- Middle body of a camera head; pans 135° each way between two fork cheeks 41 mm apart.
- Datum: the pan axis at mid-height; x forward, z up.
- Rear cap: joins at x -14.6, with a 58.8 x 28.8 mm oval spigot 1 mm long. Front bezel: joins at x 10.2. Both are 68 mm round, cut to 40 mm high, with screws for M2.5 at ±25 across, ±16.5 up.
- Light carrier: 58.9 x 28.9 mm oval flange, 1.25 mm thick, clamped under the bezel; its block behind is 56.4 x 24.2 mm.
- Zoom camera, 22 mm square with 40 x 8 mm ears, goes in from the front.
- Upper pivot: 8 mm shaft to z 17, then a 7.5 x 4.4 mm tang 2.6 mm long with an M2.5 thread. Lower pivot: 8 mm shaft to z -16.8, then M7 x 0.75.
- Torque 0.42 N m; 10 m of water outside; 1.5 bar of air fill inside, which comes in through the hollow lower pivot. 200 a year.

The upper pivot can only be fixed from inside, so the body is a ring open at both ends. It is hung in the fork empty, then filled from the front. Milling from 6061 suits it: all work is from the two ends and the two pivot sides. Anodising protects the outside.

The outline is 68 mm round and 40 mm high, 0.5 mm clear of each cheek. The middle opening is 57 x 24.8 mm, which passes the camera and leaves 7.6 mm of wall at the pivots. That holds an 8 mm seat, an O-ring groove and the drive slot or the M7 thread. The slot is 7.6 x 4.5 mm, 0.05 mm loose each side of the tang. With flats only 3.1 mm long, that lets the body turn 0.05 / 1.55 = 0.032 rad, or 1.8° each way, which is too much for a zoom camera. The screw holds it only by friction, so the tang must be set in retaining compound, which fills the gap. The upper screw is countersunk from inside, and its key reaches in through the lower pivot hole.

Both ends widen to 59 x 29 mm. The front step, 1.3 mm deep, seats the carrier. Each end face has a groove for a 1 mm cord and four M2.5 threads outside it.

The model, in build123d:

```python
"""Lens housing. It is open right through, so that it is hung in the fork empty and filled from the front."""

import math
from build123d import *

X, Y, Z = Vector(1, 0, 0), Vector(0, 1, 0), Vector(0, 0, 1)
SIDES = (-1, 1)  # right, left
PITCH = {1.6: 0.35, 2: 0.4, 2.5: 0.45, 3: 0.5, 4: 0.7, 6: 1}  # ISO metric coarse
CLEAR = {1.6: 1.8, 2: 2.4, 2.5: 2.9, 3: 3.4, 4: 4.5, 6: 6.6}  # ISO 273 medium
DRILL_POINT = 140
SUNK = 2.24  # the head of an ISO 10642 screw, in diameters
GROOVE = {1: (1.5, 0.75), 1.5: (2, 1.1), 2: (2.5, 1.3)}  # O-ring cord: width and depth of its groove
GLAND = (2, 2.5)  # a 1.5 cord between shaft and bore: the width of its groove, and the step in diameter


def corners(a, b):
    return [(p * a, q * b) for p in SIDES for q in SIDES]


PAN_BEARING = (8, 12, 2.5)
TRUNNION_SEAL_Z = 18.3
TRUNNION_SEAT = 16.8
TANG = (7.6, 4.5)
TANG_DEPTH = 2.4
TRUNNION_THREAD = 7
LENS_R = 34
LENS_HALF = 20
LENS_REAR = -14.6
LENS_FRONT = 10.2
LENS_SCREWS = corners(25, 16.5)
LENS_ROOM = (59, 29)
OPENING = (57, 24.8)
OPENING_X = -4.5
CARRIER_X = 8.9


def half_section(*points):
    """The face that a turned shape is revolved from: corners (diameter, z); a third number chamfers that corner."""
    places, outline = [Vector(p[0] / 2, 0, p[1]) for p in points], []
    for k, (point, here) in enumerate(zip(points, places)):
        near = (places[k - 1], places[(k + 1) % len(places)])
        outline += [here + (other - here).normalized() * point[2] for other in near] if len(point) > 2 else [here]
    return Face(Wire.make_polygon(outline))


def holes(points, out, steps):
    """Holes at points on a face that looks toward out; steps are their (diameter, depth) from the mouth down."""
    tool = Solid.revolve(half_section((0, -steps[0][1]), *[(d, -deep) for d, deep in steps]), 360, Axis.Z)
    add([Plane(p, z_dir=out) * tool for p in points], mode=Mode.SUBTRACT)


def plain(d, depth, lead=0):
    return [(d + 2 * lead, 0), (d, lead)][not lead:] + [(d, depth), (0, depth)]


def drilled(d, depth, point=DRILL_POINT):
    return [(d, 0), (d, depth), (0, depth + d / 2 / math.tan(math.radians(point / 2)))]


def tapped(d, depth):
    core = d - PITCH[d]
    return [(d, 0), (d, depth), (core, depth)] + drilled(core, depth + 2 * PITCH[d])[1:]


def stepped(first, second):
    """One hole with a narrower one in its floor."""
    return first[:-1] + [(second[-2][0], first[-1][1])] + second[-2:]


def countersunk(d, depth, head=None):
    head = head or SUNK * d
    return [(head, 0), (CLEAR[d], (head - CLEAR[d]) / 2), (CLEAR[d], depth), (0, depth)]


def bore_gland(shaft, *points):
    """The grooves of O-rings that lie in upright bores and seal on a shaft."""
    with Locations(points):
        Cylinder((shaft + GLAND[1]) / 2, GLAND[0], mode=Mode.SUBTRACT)


def oval(length, width, grow=0):
    with BuildSketch() as s:
        SlotOverall(length + 2 * grow, width + 2 * grow)
    return s.face()


def seal_groove(plane, path, cord, depth=None):
    """The groove of an O-ring whose middle follows the outline of path."""
    width, depth = GROOVE[cord][0], depth or GROOVE[cord][1]
    outside, inside = (path.outer_wire().offset_2d(s * width / 2) for s in (1, -1))
    extrude(plane * Face(outside, [inside]), depth, dir=-plane.z_dir, mode=Mode.SUBTRACT)


def across(x):
    """The plane that looks forward at x; its own x is the part's y."""
    return Plane((x, 0, 0), x_dir=Y, z_dir=X)


def level(z, x=0, up=1):
    return Plane((x, 0, z), x_dir=X, z_dir=up * Z)


def on(plane, points):
    return [plane.from_local_coords(p) for p in points]


TANG_Z = TRUNNION_SEAT - TANG_DEPTH
TRUNNION_END = OPENING[1] / 2


def lens_outline():
    with BuildSketch() as s:
        Circle(LENS_R)
        Rectangle(2 * LENS_R + 2, 2 * LENS_HALF, mode=Mode.INTERSECT)
    return s.face()


LENS_FACES = [across(LENS_REAR).reverse(), across(LENS_FRONT)]

with BuildPart() as p:
    extrude(across(LENS_REAR) * lens_outline(), LENS_FRONT - LENS_REAR)
    # Rear room, the opening between the trunnions, and the carrier's seat
    extrude(across(LENS_REAR) * oval(*LENS_ROOM), OPENING_X - LENS_REAR, mode=Mode.SUBTRACT)
    extrude(across(OPENING_X) * oval(*OPENING), CARRIER_X - OPENING_X, mode=Mode.SUBTRACT)
    extrude(across(CARRIER_X) * oval(*LENS_ROOM), LENS_FRONT - CARRIER_X, mode=Mode.SUBTRACT)
    for face in LENS_FACES:
        seal_groove(face, oval(*LENS_ROOM, 1.8), 1)
        holes(on(face, LENS_SCREWS), face.z_dir, tapped(2.5, 7))
    # Seats of the trunnions (the pivots); the upper pivot's screw and its key go in through the lower one
    for s, bore in ((1, CLEAR[2.5]), (-1, TRUNNION_THREAD)):
        holes([(0, 0, s * LENS_HALF)], s * Z, stepped(plain(PAN_BEARING[0], LENS_HALF - TRUNNION_SEAT, 0.3), plain(bore, LENS_HALF)))
    holes([(0, 0, TRUNNION_END)], -Z, countersunk(2.5, TANG_Z - TRUNNION_END))
    bore_gland(PAN_BEARING[0], *[(0, 0, s * TRUNNION_SEAL_Z) for s in SIDES])
    extrude(level(TRUNNION_SEAT) * Rot(0, 0, 90) * oval(*TANG), -TANG_DEPTH, mode=Mode.SUBTRACT)

result = p.part
```
